Between a joint's motor and its electronics lies a closing plate, 1,000 a year; its front face is z = 0, and it fits an 88.4 mm bore 3 mm deep, in a 91 mm case. Eight 5.2 mm ribs on the case, the first at 22.5°, have M3 threads on a 94 mm circle, and a bulge, 10.8 mm wide where it ends at x = 48.5, takes the motor's leads; the plate covers both. The rotor's disc turns at z = -4.9 and its 12.2 mm pinion comes through on the axis, driving a 20 mm encoder wheel at x = -15.4 whose 3 × 7 × 3 bearing starts at z = -3.6 and whose teeth lie at z = 0.7 to 2.4. Behind it a circuit board rests at z = 4.3 on M2 screws at (±14.5, -14.5) and (±8, 21), with solder tails 2.2 mm long at (-6.4, -19.6) and a 1.8 mm high chip at (14.6, -7.6). A cap of 55.1 mm inside diameter takes four M2 through 6 mm bosses on 53.5 mm (the first at 45°), an 11.5 × 5 mm motor plug passes near (20.2, 5), and a lead guard hangs from an M2 screw at (13.4, -1).

The plate sets the distance between two encoder gears, so it needs a true pilot more than strength. I mill it from 6061-T6 in two set-ups and anodise it. A rim of 88.3 mm, 2.5 mm deep, centres it within 0.05 mm; a 13 mm gap in the rim lets the leads through.

The sheet is 1.3 mm thick and gains depth only where something needs it. A 12 mm boss holds the wheel's bearing and ends 0.6 mm above the rotor. Bosses lengthen the M2 threads to 3.8 mm for the cap and 4.3 mm for the board. A 21.4 mm well takes the wheel, over a local pad that leaves a 1.1 mm floor.

A 1 mm spigot centres the cap. Two shallow pockets in it clear the solder tails and the tall chip. The 6 × 19 mm slot passes the plug, and its edges are chamfered 0.4 mm to spare the leads.

The model, in FreeCAD:

```python
"""Rear plate."""

import FreeCAD as App
import Part
from FreeCAD import Vector
from math import acos, cos, degrees, radians, sin

LEAD = 0.3  # lead-in chamfer
BREAK = 0.2  # broken edge
BOND = 0.03  # play of a bearing's ring that is set in retaining compound
CLEAR = {2: 2.4, 3: 3.4, 4: 4.5}  # ISO 273 medium
STATIONS, FIRST_STATION = 8, 22.5  # ribs, each with a screw hole
PILOT_BEARING = (3, 7, 3)  # 683
PILOT_LIP_D = 5.6
WHEEL_SEAT_D = PILOT_BEARING[1] + BOND
CASE_D = 91
RIB_PCD, RIB_D, RIB_FILLET = 94, 5.2, 3.2
BULGE_X, BULGE_W, BULGE_FLANK, BULGE_CORNER = 48.5, 10.8, 25, 2
PLATE_SEAT_D = 88.4
PLATE_PLAY = 0.1
PLATE_T = 1.3
EAR_HOLE = 3.2
PLATE_RIM_D, PLATE_RIM_BORE, PLATE_RIM_H, PLATE_RIM_GAP = PLATE_SEAT_D - PLATE_PLAY, 85.6, 2.5, 13
CAP_SPIGOT_D, CAP_SPIGOT_H = 55, 1
CAP_NUT_D, CAP_NUT_H = 5, PLATE_RIM_H  # bosses under the cap screws
WELL_D, WELL_FLOOR, WELL_PAD_D, WELL_PAD_H = 21.4, 0.1, 24, 1  # for the encoder wheel
PINION_WELL_D, WELL_FILLET = 14, 2
WHEEL_BOSS_D, WHEEL_BOSS_H, WHEEL_LIP, WHEEL_RECESS_D = 12, 4.3, 0.7, 9.6
SLOT_AT, SLOT_SIZE, SLOT_CORNER, SLOT_EDGE = (20.2, 5), (6, 19), 2.6, 0.4  # passes the motor plug
TAIL_RELIEF, CONVERTER_RELIEF, RELIEF_CORNER = (7, 5, 1.3), (6.4, 7, 1), 2.2  # under the bus socket's tails and the 12 V converter: length, width, depth
GUARD_SCREW_AT, GUARD_SCREW_POCKET = (13.4, -1), (4.2, 1.2)  # counterbore: diameter, depth
BOARD_BOSS_D = 4.4
SMALL_THREAD = 2  # of the screws of cap, board and lead guard
BOARD_SCREWS = ((14.5, -14.5), (8, 21), (-8, 21), (-14.5, -14.5))
CAP_PCD, CAP_SCREWS, FIRST_CAP_SCREW = 53.5, 4, 45
CAP_BOSS_D = 6
CAP_FILLET = 2.2
CAP_PLAY = 0.1
ENCODER_MODULE = 0.4
PINION_TEETH = 29
WHEEL_TEETH = 48
WHEEL_X = -ENCODER_MODULE * (PINION_TEETH + WHEEL_TEETH) / 2
BOARD_RISE = 3
BUS_AT = (-6.4, -25.8)
BUS_BACK = 6.25
CONVERTER_AT = (14.6, -7.6)  # the tallest part under the board
BUS_TAILS_AT = (BUS_AT[0], BUS_AT[1] + BUS_BACK)
BOARD_RELIEFS = ((BUS_TAILS_AT, TAIL_RELIEF), (CONVERTER_AT, CONVERTER_RELIEF))
WHEEL_SEAT_TOP = PILOT_BEARING[2] - WHEEL_BOSS_H + WHEEL_LIP
SPIGOT_TOP, BOARD_BOSS_TOP = PLATE_T + CAP_SPIGOT_H, PLATE_T + BOARD_RISE
THROUGH = 10  # reach of a through hole, up and down
UP = Vector(0, 0, 1)


def polar(r, angle):
    return Vector(r * cos(radians(angle)), r * sin(radians(angle)), 0)


def angles_of(count, first=0):
    return [first + 360 * k / count for k in range(count)]


def circle_of(pcd, count, first=0):
    return [polar(pcd / 2, angle) for angle in angles_of(count, first)]


def revolved(corners):
    """A closed profile of (diameter, z) points in the XZ plane, revolved about Z."""
    points = [Vector(d / 2, 0, z) for d, z in corners]
    return Part.Face(Part.makePolygon(points + points[:1])).revolve(Vector(), UP, 360)


def arc(centre, radius, first, last):
    """An arc from one angle to another, either way round."""
    return Part.Arc(*[centre + polar(radius, a) for a in (first, (first + last) / 2, last)]).toShape()


def bearings(from_origin, distance, from_other):
    """Directions to a fillet's centre from the origin and from a circle at a distance."""
    a = acos((from_origin**2 + distance**2 - from_other**2) / (2 * from_origin * distance))
    b = acos((from_other**2 + distance**2 - from_origin**2) / (2 * from_other * distance))
    return degrees(a), 180 - degrees(b)


def lobe(radius, at, distance, lobe_radius, fillet):
    """A round lobe on a circle about the origin: its first and last angle, its edges."""
    r = radius + fillet
    a, b = bearings(r, distance, lobe_radius + fillet)
    return at - a, at + a, [
        arc(polar(r, at - a), fillet, at - a + 180, at - b + 180),
        arc(polar(distance, at), lobe_radius, at - b, at + b),
        arc(polar(r, at + a), fillet, at + b + 180, at + a + 180),
    ]


def notch(radius, at, distance, notch_radius, fillet):
    """A round notch in a circle about the origin: its first and last angle, its edges."""
    r = radius - fillet
    a, b = bearings(r, distance, notch_radius + fillet)
    return at - a, at + a, [
        arc(polar(r, at - a), fillet, at - a, at - b + 180),
        arc(polar(distance, at), notch_radius, at - b, at + b - 360),
        arc(polar(r, at + a), fillet, at + b - 180, at + a),
    ]


def bulge():
    """The bulge on the case, at +X: its first and last angle, its edges."""
    normal = 90 - BULGE_FLANK
    flank = BULGE_X * cos(radians(normal)) + BULGE_W / 2 * sin(radians(normal))  # distance from the origin
    r = CASE_D / 2 + RIB_FILLET
    a = normal - degrees(acos((flank + RIB_FILLET) / r))
    x = BULGE_X - BULGE_CORNER
    y = (flank - BULGE_CORNER - x * cos(radians(normal))) / sin(radians(normal))
    foot, tip = polar(r, a), Vector(x, y, 0)
    low_foot, low_tip = polar(r, -a), Vector(x, -y, 0)
    return -a, a, [
        arc(low_foot, RIB_FILLET, -a - 180, -normal - 180),
        Part.makeLine(low_foot + polar(RIB_FILLET, -normal - 180), low_tip + polar(BULGE_CORNER, -normal)),
        arc(low_tip, BULGE_CORNER, -normal, 0),
        Part.makeLine(low_tip + polar(BULGE_CORNER, 0), tip + polar(BULGE_CORNER, 0)),
        arc(tip, BULGE_CORNER, 0, normal),
        Part.makeLine(tip + polar(BULGE_CORNER, normal), foot + polar(RIB_FILLET, normal + 180)),
        arc(foot, RIB_FILLET, normal + 180, a + 180),
    ]


def circle_with(radius, features):
    """The face of a circle about the origin that is broken by lobes or notches."""
    edges = []
    for k, (first, last, feature) in enumerate(features):
        following = features[(k + 1) % len(features)][0]
        if following < last:
            following += 360
        edges += feature + [arc(Vector(), radius, last, following)]
    return Part.Face(Part.Wire(edges))


def case_outline():
    """The motor case with its ribs and bulge; the rear plate has the same."""
    ribs = [lobe(CASE_D / 2, at, RIB_PCD / 2, RIB_D / 2, RIB_FILLET) for at in angles_of(STATIONS, FIRST_STATION)]
    return circle_with(CASE_D / 2, [bulge()] + ribs)


def cap_room(play):
    """The cap's inside between its four bosses; less the play, the spigot that enters it."""
    radius = (CAP_SPIGOT_D + CAP_PLAY) / 2 - play
    return circle_with(radius, [
        notch(radius, at, CAP_PCD / 2, CAP_BOSS_D / 2 + 4 * play, CAP_FILLET)
        for at in angles_of(CAP_SCREWS, FIRST_CAP_SCREW)
    ])


def gear_well():
    """The wheel's part of the well, open to the pinion's hole."""
    first, last, edges = lobe(PINION_WELL_D / 2, 180, -WHEEL_X, WELL_D / 2, WELL_FILLET)
    start, end = polar(PINION_WELL_D / 2, first), polar(PINION_WELL_D / 2, last)
    return Part.Face(Part.Wire([Part.makeLine(Vector(), start)] + edges + [Part.makeLine(end, Vector())]))


def rounded_box(centre, length, width, corner, bottom, height):
    box = Part.makeBox(length, width, height, Vector(centre[0] - length / 2, centre[1] - width / 2, bottom))
    return box.makeFillet(corner, [e for e in box.Edges if e.BoundBox.ZLength > height / 2])


def hole(diameter, x, y):
    return Part.makeCylinder(diameter / 2, 2 * THROUGH, Vector(x, y, -THROUGH))


plate = case_outline().extrude(UP * PLATE_T)
plate = plate.makeChamfer(BREAK, [e for e in plate.Edges if e.BoundBox.ZLength < 0.01])

spigot = cap_room(CAP_PLAY / 2).translated(UP * PLATE_T).extrude(UP * CAP_SPIGOT_H)
lead_in = revolved([
    (CAP_SPIGOT_D - 2 * LEAD, SPIGOT_TOP),
    (CAP_SPIGOT_D + 2 * LEAD, SPIGOT_TOP - 2 * LEAD),
    (CAP_SPIGOT_D + 2 * LEAD, SPIGOT_TOP),
])
spigot = spigot.cut(lead_in.rotated(Vector(), UP, FIRST_CAP_SCREW))  # its seam falls in a notch

rim = revolved([
    (PLATE_RIM_BORE, 0),
    (PLATE_RIM_BORE, -PLATE_RIM_H),
    (PLATE_RIM_D - 2 * LEAD, -PLATE_RIM_H),
    (PLATE_RIM_D, -PLATE_RIM_H + LEAD),
    (PLATE_RIM_D, 0),
])
# gap in the rim for the leads
rim = rim.cut(Part.makeBox(CASE_D, PLATE_RIM_GAP, PLATE_RIM_H, Vector(0, -PLATE_RIM_GAP / 2, -PLATE_RIM_H)))

cap_screws = circle_of(CAP_PCD, CAP_SCREWS, FIRST_CAP_SCREW)
bosses = [Part.makeCylinder(CAP_NUT_D / 2, CAP_NUT_H, p - UP * CAP_NUT_H) for p in cap_screws]
for d, height in ((WELL_PAD_D, WELL_PAD_H), (WHEEL_BOSS_D, WHEEL_BOSS_H)):
    bosses.append(Part.makeCylinder(d / 2, height, Vector(WHEEL_X, 0, -height)))
for x, y in BOARD_SCREWS:
    bosses.append(Part.makeCylinder(BOARD_BOSS_D / 2, BOARD_RISE, Vector(x, y, PLATE_T)))
plate = plate.multiFuse([spigot, rim] + bosses).removeSplitter()

plate = plate.cut(hole(PINION_WELL_D, 0, 0))
plate = plate.cut(gear_well().translated(UP * WELL_FLOOR).extrude(UP * BOARD_BOSS_TOP))

plate = plate.cut(rounded_box(SLOT_AT, *SLOT_SIZE, SLOT_CORNER, 0, BOARD_BOSS_TOP))
slot_edges = [
    e for e in plate.Edges
    if e.BoundBox.ZLength < 0.01
    and abs(e.CenterOfMass.x - SLOT_AT[0]) < SLOT_SIZE[0] / 2 + 0.01
    and abs(e.CenterOfMass.y - SLOT_AT[1]) < SLOT_SIZE[1] / 2 + 0.01
]
plate = plate.makeChamfer(SLOT_EDGE, slot_edges)  # spares the leads

wheel_seat = revolved([
    (0, -THROUGH),
    (PILOT_LIP_D, -THROUGH),
    (PILOT_LIP_D, WHEEL_SEAT_TOP - PILOT_BEARING[2]),
    (WHEEL_SEAT_D, WHEEL_SEAT_TOP - PILOT_BEARING[2]),
    (WHEEL_SEAT_D, WHEEL_SEAT_TOP - LEAD),
    (WHEEL_SEAT_D + 2 * LEAD, WHEEL_SEAT_TOP),
    (WHEEL_RECESS_D, WHEEL_SEAT_TOP),
    (WHEEL_RECESS_D, WHEEL_SEAT_TOP + PLATE_T),
    (0, WHEEL_SEAT_TOP + PLATE_T),
])
plate = plate.cut(wheel_seat.translated(Vector(WHEEL_X, 0, 0)))

for centre, (length, width, depth) in BOARD_RELIEFS:
    plate = plate.cut(rounded_box(centre, length, width, RELIEF_CORNER, SPIGOT_TOP - depth, depth))

pocket_d, pocket_depth = GUARD_SCREW_POCKET
plate = plate.cut(Part.makeCylinder(pocket_d / 2, pocket_depth, Vector(*GUARD_SCREW_AT, SPIGOT_TOP - pocket_depth)))
plate = plate.cut(hole(CLEAR[SMALL_THREAD], *GUARD_SCREW_AT))

for p in circle_of(RIB_PCD, STATIONS, FIRST_STATION):
    plate = plate.cut(hole(EAR_HOLE, p.x, p.y))
    plate = plate.cut(Part.makeCone(EAR_HOLE / 2, EAR_HOLE / 2 + BREAK, BREAK, p + UP * (PLATE_T - BREAK)))

for x, y in [(p.x, p.y) for p in cap_screws] + list(BOARD_SCREWS):
    plate = plate.cut(hole(SMALL_THREAD, x, y))

result = plate
Part.show(result)
```
